- Covers one of four lamps in the inner frame of a vehicle roof window, and holds its LED board in place.
- Datum: middle of the visible face, which is flush with the frame; x along the lamp, z into the frame.
- Channel in the frame: 304.8 x 18.2 mm, roof at z 9. Bosses behind the roof take 2.9 mm tapping screws at x ±144.
- Board: 300 x 12 x 1.6 mm, LEDs facing the lens. It has a 5.8 mm hole at one screw position and a slot 5.8 mm wide at the other, and belongs against the channel's roof.
- From -20 to 70 °C the frame's length changes by about 2 mm more than the board's between the screws, so the board must stay free to slide.
- Seen from below and wiped clean; screw heads may not stand out.
- 80,000 a year.

The lens must pass light, take screws and not clamp the board. Polycarbonate does the first two without cracking at the screws, and injection moulding forms face, ribs and spigots in one shot.

The face is 304 x 17.6 mm and 2 mm thick, with 0.3 to 0.4 mm of room all round. A strip that long would bow, so two ribs 1.5 mm thick run along its back, outside the board's width.

At each screw a stepped spigot rises to z 9 and seats on the channel's roof, so the screw's force goes through it and not through the board. Its 5.5 mm tip passes the board's hole or slot. Its shoulder at z 7.2 leaves 1.8 mm for a 1.6 mm board, which therefore lies with 0.2 mm of play and can slide.

The screw heads sit in 6.4 mm recesses, 3 mm deep, below the visible face.

The model, in FreeCAD:

```python
"""Lens. Two ribs keep it straight. Its spigots pass through the LED board and seat on the channel's roof; their shoulders carry the board and let it slide."""

import math

import FreeCAD as App
import Part
from FreeCAD import Vector

DRAFT = 0.6
CLEAR = {2.9: 3.2, 3.5: 4, 4.2: 4.6}
PLAY = 0.2
LAMP_W = 18
LAMP_DEPTH = 9
LAMP_SCREWS = 288
BOARD_L = 300
BOARD_T = 1.6
LENS_L, LENS_T, LENS_SEAT, SPIGOT_D = BOARD_L + 4, 2, 3, 5.5


def posts(d, z0, z1, draft=DRAFT):
    """A round boss or hole at each screw, d across at z0, drafted toward z1."""
    h = z1 - z0
    if draft:
        post = Part.makeCone(d / 2, d / 2 - h * math.tan(math.radians(draft)), h)
    else:
        post = Part.makeCylinder(d / 2, h)
    return [post.translated(Vector(x, 0, z0)) for x in (-LAMP_SCREWS / 2, LAMP_SCREWS / 2)]


def block(length, width, height, dx, dy):
    """A centred block on z = 0, whose top is drawn in by dx at each end and dy at each side."""
    x, y = length / 2, width / 2
    wedge = Part.makeWedge(-x, 0, -y, dy - y, dx - x, x, height, y, y - dy, x - dx)
    return wedge.rotated(Vector(0, 0, 0), Vector(1, 0, 0), 90)


top = LAMP_DEPTH - BOARD_T - PLAY

plate_w = LAMP_W - 0.4
corner_r = 2
inset = LENS_T * math.tan(math.radians(2))
cx, cy = LENS_L / 2 - corner_r, plate_w / 2 - corner_r
corner = Part.makeCone(
    corner_r, corner_r - inset, LENS_T, Vector(0, 0, 0), Vector(0, 0, 1), 90
)
corners = [
    corner.rotated(Vector(0, 0, 0), Vector(0, 0, 1), angle).translated(Vector(x, y, 0))
    for x, y, angle in ((cx, cy, 0), (-cx, cy, 90), (-cx, -cy, 180), (cx, -cy, 270))
]
plate = block(2 * cx, plate_w, LENS_T, 0, inset).multiFuse(
    [block(LENS_L, 2 * cy, LENS_T, inset, 0)] + corners
).removeSplitter()

rib_h = top - PLAY - LENS_T
rib_inset = rib_h * math.tan(math.radians(DRAFT))
rib = block(LENS_L - 4, 1.5, rib_h, rib_inset, rib_inset)
ribs = [rib.translated(Vector(0, y, LENS_T)) for y in (-(LAMP_W - 3) / 2, (LAMP_W - 3) / 2)]

result = plate.multiFuse(
    ribs
    + posts(10, LENS_T, LENS_SEAT + 2)
    + posts(8, LENS_SEAT + 2, top)
    + posts(SPIGOT_D, top, LAMP_DEPTH)
)
for hole in posts(6.4, 0, LENS_SEAT) + posts(CLEAR[2.9], LENS_SEAT, LAMP_DEPTH, draft=0):
    result = result.cut(hole)
result = result.removeSplitter()

Part.show(result)
```
